- Carries a robot's head on its mast, and the front housing that hangs below.
- Datum: lower of two rows of M4 threads in the mast's front face, x ±40; the upper row is 34 mm higher. The welded mast may be 2 mm off in height. The M4 screws have washers 12 mm across and 1.6 mm thick.
- In the plane of the bracket's foot: housing bosses at x ±61, 16 up; head bosses at x ±64, 53 up; a small camera on two M3 screws at x ±14, 32 up.
- Upper head bosses: x ±38, 278 up, 84 farther back.
- The screen leans back 23 degrees. Behind it go a 100 x 72 mm computer board and two speakers at x ±68.
- A stop button, 28 mm across, fills the middle 236 up; its inner end stays 88 mm behind the front of the foot.
- Load: a 2 kg head, and a 100 N push on the screen 183 up.
- Dry; 1,500 a year.

The upper bosses lie 84 mm behind the lower ones and the screen leans 23 degrees. One plate with two 23 degree bends meets both: an upright foot, a slope parallel to the screen for computer and speakers, and a short upright top.

The 100 N push is the main load. At the upper mast screws it makes 100 N x 149 mm = 15 N m, which on a foot 144 mm wide and 4 mm thick, less its holes, gives about 45 MPa. S355 takes that easily, and 4 mm also holds M3 threads for the camera.

Slots 7 x 10 mm round the M4 screws allow 3 mm up or down, so head and housing can be set to height whatever the weld did. The top splits into two ears that pass beside the stop button. Windows let the leads through. The plate is lasered, folded and zinc plated.

CAD program (CadQuery, mm):

```python
"""Head bracket, drawn where it stands in the robot: x to the robot's left, y to its rear, z up from the floor.

The brief's datum, the lower row of M4 threads, is at z = 1004 in the mast's front face, y = -179.
"""

from math import cos, radians, sin, tan
import cadquery as cq

SIDES = (1, -1)  # left, right
CLINCH = {3: 4.2, 4: 5.4, 5: 6.4, 6: 8.7}  # drilled holes for self-clinching nuts and standoffs
BEZEL_HOLE, TAPPING_HOLE = 3.6, 4.6  # clearance for tapping screws 2.9 and 4.2
FLOAT_HOLE = 7
RAIL_SCREW_X = 61
HANGER_Z = 1020  # height of the screws from which the front housing hangs
SCREEN_TILT = 23
EAR_X, EAR_W = 38, 18  # the head bracket's top
BRACKET_Y, BRACKET_T = (-183, -99), 4  # front of the head bracket's foot and top, and its thickness
BEZEL_SCREWS = [(s * x, z) for x, z in ((64, 1057), (EAR_X, 1282)) for s in SIDES]
SPEAKER_X = 68
SPINE_X = 40
BOARD_MARGIN = 4.5
HEAD_CAMERA_SCREWS = [(s * 14, 1036) for s in SIDES]
BRACKET_BEND_Z, BRACKET_SCREWS = 1075, [(s * SPINE_X, z) for z in (1004, 1038) for s in SIDES]
HANGER_SCREWS = [(s * RAIL_SCREW_X, HANGER_Z) for s in SIDES]
SLOPE = cq.Plane(
    origin=(0, BRACKET_Y[0] + BRACKET_T * cos(radians(SCREEN_TILT)), BRACKET_BEND_Z - BRACKET_T * sin(radians(SCREEN_TILT))),
    xDir=(-1, 0, 0),
    normal=(0, cos(radians(SCREEN_TILT)), -sin(radians(SCREEN_TILT))),
)  # the back of the head bracket; y runs up it
TABLET, TABLET_UP = (100, 72), 76  # the screen computer
SPEAKER_UP, SPEAKER_PITCH = 146, 42


def windows(points, w, h, r):
    """Rectangles with round corners, centred on the points."""
    return cq.Sketch().push(points).rect(w, h).reset().vertices().fillet(r)


def bends(*points):
    """The edges across the sheet at the points (y, z)."""
    first, second = (cq.selectors.NearestToPointSelector((0, y, z)) for y, z in points)
    return first + second


def pairs(x, ys):
    return [(s * x, y) for s in SIDES for y in ys]


TABLET_SCREWS = pairs(TABLET[0] / 2 - BOARD_MARGIN, [TABLET_UP + s * (TABLET[1] / 2 - BOARD_MARGIN) for s in SIDES])
SPEAKER_SCREWS = pairs(SPEAKER_X, [SPEAKER_UP + s * SPEAKER_PITCH / 2 for s in SIDES])

knee = BRACKET_BEND_Z + (BRACKET_Y[1] - BRACKET_Y[0]) / tan(radians(SCREEN_TILT))
drop = BRACKET_T * tan(radians(SCREEN_TILT / 2))  # the bends sit this much lower on the back of the sheet
foot_front, top_front = (BRACKET_Y[0], BRACKET_BEND_Z), (BRACKET_Y[1], knee)
foot_back, top_back = ((y + BRACKET_T, z - drop) for y, z in (foot_front, top_front))

# folded sheet, inside radii equal to its thickness
bracket = (
    cq.Workplane("YZ")
    .polyline([
        (BRACKET_Y[1], 1288), top_front, foot_front, (BRACKET_Y[0], 995),
        (BRACKET_Y[0] + BRACKET_T, 995), foot_back, top_back, (BRACKET_Y[1] + BRACKET_T, 1288),
    ])
    .close()
    .extrude(86, both=True)
    .edges(bends(foot_front, top_back))
    .fillet(2 * BRACKET_T)
    .edges(bends(foot_back, top_front))
    .fillet(BRACKET_T)
)

bracket = bracket.cut(
    cq.Workplane(SLOPE)
    .workplane(offset=-50)
    .placeSketch(
        windows([(0, 216)], 2 * EAR_X - EAR_W, 90, 8),  # between the ears, clear of the stop button
        windows(pairs(EAR_X + EAR_W / 2 + 30, [230]), 60, 80, 6),
        windows(pairs(102, [-40]), 60, 130, 6),
    )
    .extrude(100)
)

bracket = bracket.cut(
    cq.Workplane(SLOPE)
    .placeSketch(
        windows([(0, 19)], 36, 22, 5),  # camera lead
        windows([(0, TABLET_UP)], 70, 50, 8),
        windows([(0, 140)], 70, 34, 8),  # display lead
    )
    .extrude(-BRACKET_T)
)
bracket = bracket.cut(
    cq.Workplane(SLOPE)
    .pushPoints(TABLET_SCREWS)
    .circle(CLINCH[3] / 2)
    .pushPoints(SPEAKER_SCREWS)
    .circle(1.5)
    .extrude(-BRACKET_T)
)

# screw holes and slots through the upright foot and ears
for points, d in ((BEZEL_SCREWS, BEZEL_HOLE), (HANGER_SCREWS, TAPPING_HOLE), (HEAD_CAMERA_SCREWS, 3)):
    bracket = bracket.cut(cq.Workplane("XZ").pushPoints(points).circle(d / 2).extrude(200))
bracket = bracket.cut(cq.Workplane("XZ").pushPoints(BRACKET_SCREWS).slot2D(10, FLOAT_HOLE, 90).extrude(200))

result = bracket
```
